The finished windings of a ring transformer need an outer cover that binds them and protects the enamel. They have a hole radius of 16.7 mm and a rim radius of 45.85 mm. They are 45.9 mm high near the hole, and from there their end faces fall by about 5° toward the rim. On the rim, a sleeve's foot, a thermal fuse and joints under the turns raise a lump to 49.3 mm radius, from the mains exit to 46 mm counter-clockwise. A flat sleeve, 5.5 × 3.1 mm, rises at that exit, and four 2 mm leads rise 8.5, 12.5, 17.5 and 21.5 mm clockwise of it. These four lie on the rim under 0.5 mm of tape, which makes a second lump, to 48.35 mm radius. A 70 mm disc and rubber pads will clamp the end faces, and the hole must stay at least 28 mm clear. A label goes on the rim, 27 mm high. The surface is warm in use, in 40 °C air. Annual quantity: 20,000.

The cover has to go through the hole and still follow two lumps and five exits, which suits thin strip on a taping shuttle better than any rigid shell. I use clear polyester, 11 mm wide and 0.05 mm thick, in two half-lapped passes. That makes four layers, 0.2 mm, at the rim. In the hole the laps crowd to 0.6 mm, which leaves 32.2 mm clear.

Half lapping at the rim means about 54 turns a pass. Their edges show as radial pleats, 0.2 mm high, on the end faces, and the rubber pads take that up. Under the label the pleats lie flat, so the label has a smooth seat.

The strip needs no cutting for the leads. Its laps part round the four wires and the sleeve and close up again beyond them. The strip's end lies on the top near the back, and it lifts by up to 0.5 mm at the outer edge.

The model, in build123d:

```python
"""Outer wrap."""

from functools import cache
from math import degrees
from build123d import *

CORE_OD = 82
CORE_ID = 50
CORE_H = 32
CAP_WALL = 0.9
CAPPED = 1.55  # what the caps add to each wall of the core, with play and draft
EYE, RIM = CORE_ID / 2 - CAPPED, CORE_OD / 2 + CAPPED
PRIMARY = (2.9, 1.6)
BARRIER = (3.55, 1.9)  # six layers of film at the rim, for 4 kV
SECONDARY = (6.75, 3.3)  # both windings: one layer at the rim, two in the hole, where they fill 202 of 233 mm
WRAP = (7.35, 3.5)  # leaves a hole of 32, for an ISO M6 clamping bolt and its dished disc
ARCH, CORNER = 1.25, 1.5  # wire and film arch over the outer corners: height and radius, for each mm of build
BARRIER_T, SECONDARY_T, WRAP_T = BARRIER[1] - PRIMARY[1], SECONDARY[1] - BARRIER[1], WRAP[1] - SECONDARY[1]
MID = 23.6  # from the ring's middle plane, here z = 0, to the face it stands on; the lead holes are cut this long
LAPS, LAP_H, LAP_ARC = 54, 0.2, 2.3  # the strip is half lapped, and its edges stand up as pleats
FILM_END_AT, FILM_END_ARC, FILM_END_H = 98, 16, 0.4  # the strip's end, which lifts at the outer edge
LABEL_H = 27
MAINS_AT = 86.5  # the exit's angle from +x
OUTPUT_S = {"black": -8.5, "red": -12.5, "orange": -17.5, "grey": -21.5}
OUTPUT_TAPE_T = 0.5
JOINT_L = 14
JOINT_S = 39
PAD_T = 0.3
ANCHOR_T = 0.06
SWELL_Z, SWELL_R = 11, 6  # the flat crest and the flanks of what is wound over leads and joints
SLEEVE_T = 3.1
SLEEVE_SHRUNK = 5.5
OUTPUT_D = 2
PAD_R, SECONDARY_R, LABEL_R = RIM + PRIMARY[1], RIM + SECONDARY[1], RIM + WRAP[1]
MAINS_R, OUTPUT_R = PAD_R + PAD_T + SLEEVE_T / 2, SECONDARY_R + OUTPUT_D / 2
CREST_R = MAINS_R + SLEEVE_T / 2


def arc(length):
    return degrees(length / MAINS_R)


def on_rim(s, z=0, radius=MAINS_R):
    """A frame that touches the ring at s and z: x runs counter-clockwise, y up, z outward."""
    return Rot(0, 0, MAINS_AT + arc(s)) * Plane.YZ.offset(radius).location * Pos(0, z)


def section(hole, rim, rise=0):
    """The ring's radial section at a build: crowned toward the hole, all corners round."""
    r0, h0 = EYE - hole, CORE_H / 2 + CAP_WALL + hole + rise
    r1, h1 = RIM + rim, CORE_H / 2 + CAP_WALL + ARCH * rim + rise
    with BuildSketch(Plane.XZ) as outline:
        Polygon((r0, -h0), (r1, -h1), (r1, h1), (r0, h0), align=None)
        fillet(outline.vertices().group_by(Axis.X)[0], CAP_WALL + hole)
        fillet(outline.vertices().group_by(Axis.X)[-1], CAP_WALL + CORNER * rim)
    return outline.sketch


@cache
def ring(build):
    """All that lies within a layer's outer face."""
    with BuildPart() as solid:
        revolve(section(*build), Axis.Z)
    return solid.part


def swell(first, last, crest, film):
    # The room that a layer spans where it passes over leads and joints, grown by film
    # Taut turns run straight from the crest to the ring's shoulders; here the flanks are round
    with BuildPart() as solid:
        with BuildSketch():
            with BuildLine(mode=Mode.PRIVATE) as spine:
                CenterArc((0, 0), crest - SWELL_R - 1, MAINS_AT + arc(first), arc(last - first))
            SlotArc(spine.wire(), 2 * (SWELL_R + 1 + film))
        extrude(amount=SWELL_Z + SWELL_R + film, both=True)
        fillet(solid.edges().filter_by(Plane.XY), SWELL_R + film)
    return solid.part


def mains_swell(film, start=None):
    """Lies tight on the mains sleeve, the fuse and the joints; cut off square at start."""
    with BuildPart() as solid:
        add(swell(0, JOINT_S + JOINT_L / 2, CREST_R + ANCHOR_T, film))
        if start:
            split(bisect_by=Plane(on_rim(start) * Plane.YZ.location))
    return solid.part


def output_swell(film):
    return swell(OUTPUT_S["grey"], 0, SECONDARY_R + OUTPUT_D + OUTPUT_TAPE_T, film)


def pleat():
    # The edge of one turn of film: it stands up over the end faces, and lies flat in the hole and under the label
    hole, rim = WRAP
    foot, crest = section(hole - 0.1, rim - 0.05), section(hole - 0.05, rim + LAP_H / 2, LAP_H)
    with BuildPart() as ridge:
        loft([foot.rotate(Axis.Z, -LAP_ARC / 2), crest, foot.rotate(Axis.Z, LAP_ARC / 2)], ruled=True)
        with Locations((LABEL_R, 0, 0)):
            Box(WRAP_T * 2, LABEL_H, LABEL_H + 0.4, mode=Mode.SUBTRACT)
    return ridge.part


def film_end():
    # Level with the pleats where the clamping disc bears; drawn solid where it lifts
    hole, rim = WRAP
    with BuildPart() as flap:
        revolve(section(hole - 0.1, rim + FILM_END_H, LAP_H / 2).rotate(Axis.Z, FILM_END_AT), Axis.Z, FILM_END_ARC)
        split(bisect_by=Plane.XY, keep=Keep.TOP)
    return flap.part


under = BARRIER_T + SECONDARY_T
with BuildPart() as wrap:
    add([ring(WRAP), mains_swell(under + WRAP_T), output_swell(WRAP_T), film_end()])
    with PolarLocations(0, LAPS):
        add(pleat())
    add([ring(SECONDARY), mains_swell(under), output_swell(0)], mode=Mode.SUBTRACT)
    # The laps part round each lead; drawn as holes
    with BuildSketch():
        with Locations(*[on_rim(s, 0, OUTPUT_R).position for s in OUTPUT_S.values()]):
            Circle(OUTPUT_D / 2)
        with Locations(on_rim(0).position):
            SlotOverall(SLEEVE_SHRUNK + 0.6, SLEEVE_T + 0.2, rotation=MAINS_AT - 90)
    extrude(amount=MID, mode=Mode.SUBTRACT)

result = wrap.part
```
